A quadcopter's battery rides on this roof over the electronics. Datum: craft centre, nose towards -y.

- Supports: six M3 standoffs, 5.5 mm across flats, at (±10.5, -32), (±11, 27) and (±11, 69).
- The battery weighs 205 g and lies between y = -17 and 53 on a thin pad. Nothing may stand up into it.
- In the hardest climb the battery presses with 18 N.
- Two fabric straps, 20 mm wide, centred at y = 3 and y = 41, wrap under the plate and round the battery.
- Screw ends stand 1 mm below the underside at (±15.25, ±15.25).
- Propellers sweep to within 25 mm of the centre line.
- The nose cage's roof starts 0.3 mm below the underside's level at y = -37.3 and rises towards the nose.
- Behind the tail the video antenna, 13 mm thick, leans back. Level with the underside it reaches forward to y = 74 on the centre line; the tail dips there to clear it.
- Every gram counts. Used outdoors; 300 needed yearly.

Two things shape this plate: a flat top for the battery, and straps that run over its edges.

It is 2.5 mm phenolic laminate, 35 mm wide over most of its length. The six holes are countersunk to 6.8 mm, so the screw heads lie flush, with 0.7 mm of straight hole left below each cone. Both edges are broken by 0.4 mm to spare the straps.

Three pockets, 22 mm wide and 1 mm deep, save weight from below. They stop short of the standoffs, which bear on full thickness.

The longest span is 59 mm. With 18 N in its middle the moment is 266 N mm. Even if the whole width were only 1.5 mm thick, that gives 20 MPa, against over 100 MPa for the laminate.

The pockets are cut first; the sheet is then turned over for drilling, countersinking and the outline. There is also a 7 mm hole at y = 61.

The model, in FreeCAD:

```python
"""Top plate."""

import math

import FreeCAD as App
import Part
from FreeCAD import Vector

PLATE_T = 2.5
M3_HOLE = 3.2
SINK_D = 6.8  # ISO 10642 M3
FRONT_POST = (10.5, -32)
MID_POST = (11, 27)
REAR_POST = (11, 69)
DECK_HALF = 17.5
DECK_END = 74
TONGUE_HALF = 15
TONGUE_END = -37
TOP_POCKET = 1
TOP_BREAK = 0.4  # the straps run over this edge
TOP_HOLE_Y = 61
TOP_HOLE_D = 7


def pair(x, y):
    return [(x, y), (-x, y)]


def rounded(corners):
    """A face through corners (x, y, radius)."""
    points = [Vector(x, y, 0) for x, y, r in corners]
    arcs = []
    for i, (x, y, r) in enumerate(corners):
        p = points[i]
        back = (points[i - 1] - p).normalize()
        ahead = (points(i + 1) if callable(points) else points[(i + 1) % len(points)]) - p
        ahead.normalize()
        half = back.getAngle(ahead) / 2
        inward = (back + ahead).normalize()
        setback = r / math.tan(half)
        middle = p + inward * (r / math.sin(half) - r)
        arcs.append((p + back * setback, middle, p + ahead * setback))
    edges = []
    for i, (start, middle, end) in enumerate(arcs):
        edges.append(Part.LineSegment(arcs[i - 1][2], start).toShape())
        edges.append(Part.Arc(start, middle, end).toShape())
    return Part.Face(Part.Wire(edges))


def both_sides(corners):
    return corners + [(-x, y, r) for x, y, r in reversed(corners) if x]


POSTS = [*pair(*FRONT_POST), *pair(*MID_POST), *pair(*REAR_POST)]
TAIL = [(DECK_HALF, DECK_END - 9, 8), (DECK_HALF - 3, DECK_END, 4), (7, DECK_END, 4), (0, DECK_END - 3, 8)]


def top_plate_outline():
    return rounded(both_sides([(TONGUE_HALF, TONGUE_END, 5), (TONGUE_HALF, -22, 20), (DECK_HALF, -12, 20), *TAIL]))


def top_plate_pockets():
    """Lightening pockets in the underside."""
    return [rounded([(-11, y0, 3), (11, y0, 3), (11, y1, 3), (-11, y1, 3)]) for y0, y1 in ((-25, -4), (0, 20), (34, 54))]


plate = top_plate_outline().extrude(Vector(0, 0, PLATE_T))
rims = [e for e in plate.Edges if abs(e.CenterOfMass.z - PLATE_T / 2) > PLATE_T / 4]
plate = plate.makeChamfer(TOP_BREAK, rims)
for pocket in top_plate_pockets():
    plate = plate.cut(pocket.extrude(Vector(0, 0, TOP_POCKET)))
sink_depth = (SINK_D - M3_HOLE) / 2
for x, y in POSTS:
    plate = plate.cut(Part.makeCylinder(M3_HOLE / 2, PLATE_T, Vector(x, y, 0)))
    plate = plate.cut(Part.makeCone(M3_HOLE / 2, SINK_D / 2, sink_depth, Vector(x, y, PLATE_T - sink_depth)))
plate = plate.cut(Part.makeCylinder(TOP_HOLE_D / 2, PLATE_T, Vector(0, TOP_HOLE_Y, 0)))

result = plate
Part.show(result)
```
